A knife switch closes when a copper blade enters a jaw of two copper leaves. Copper loses its spring, so this part has to press the leaves together for the life of the switch.

- With the blade in, the leaves' outer faces are 7 mm apart. Each has a conical hollow outside, 4 mm wide with a 90° angle, for the pressure.
- Force: 70 N on each leaf with the 3 mm blade in. The empty jaw may close to 1.6 mm.
- The blade enters from the front and ends 10 mm behind the hollows. Nothing may cross its way.
- Further back the leaves spread apart. Each has a 5 mm hole there, 9 mm from the jaw's middle and 22 mm behind the hollows, its axis tilted by 35°.
- A screw end stands 29 mm behind the hollows.
- It is fitted by hand to the mounted jaw, without tools that could mark the copper.
- Indoor air; 12,000 a year.

The leaves need 70 N from each side, but the front must stay open for the blade. An open ring does this: its two ends press in the hollows, and its closed side runs behind the blade, through the holes in the leaves.

It is bent from 2.5 mm spring steel wire that is bought zinc-coated. The bent ring is not electroplated: hydrogen from the bath can make such hard wire brittle, and it could then snap under its steady load. The closed side lies 23 mm behind the ends, which gives 70 N x 23 mm / 1.53 mm³ = 1,050 MPa. In 2 mm wire it would be 2,050 MPa, and the ring would stay open.

The ring is 26 mm wide between wire centres. Its corners have a 7 mm radius, so the wire is already curving where it meets the tilted holes and passes them within about 10° of square.

With the blade in, the ends stand 5.5 mm apart, sunk 0.75 mm into the hollows, which keeps them from sliding off. The ring is bent tighter than this, and opening it to the fitted size gives the force. By the bending sum for this shape, 70 N opens it by 3.3 mm, so it is made with 2.2 mm between its ends; the program shows it opened.

CAD program (build123d, mm):

```python
"""Jaw spring."""

from build123d import *

COPPER_T = 2
RING_WIRE, RING_W, RING_H, RING_BEND = 2.5, 26, 23, 7
RING_SEAT = 4
BLADE_T = 3


def ring_end(gap):
    """From the middle of a contact to where the wire's end seats in a leaf."""
    return gap / 2 + COPPER_T - (RING_SEAT - RING_WIRE) / 2


gap = BLADE_T

end, flank = ring_end(gap), RING_W / 2
with BuildPart() as ring:
    with BuildLine(Plane.XZ):
        FilletPolyline((end, 0), (flank, 0), (flank, -RING_H), (-flank, -RING_H), (-flank, 0), (-end, 0), radius=RING_BEND)
    with BuildSketch(Plane.YZ.offset(end)):
        Circle(RING_WIRE / 2)
    sweep()

result = ring.part
```
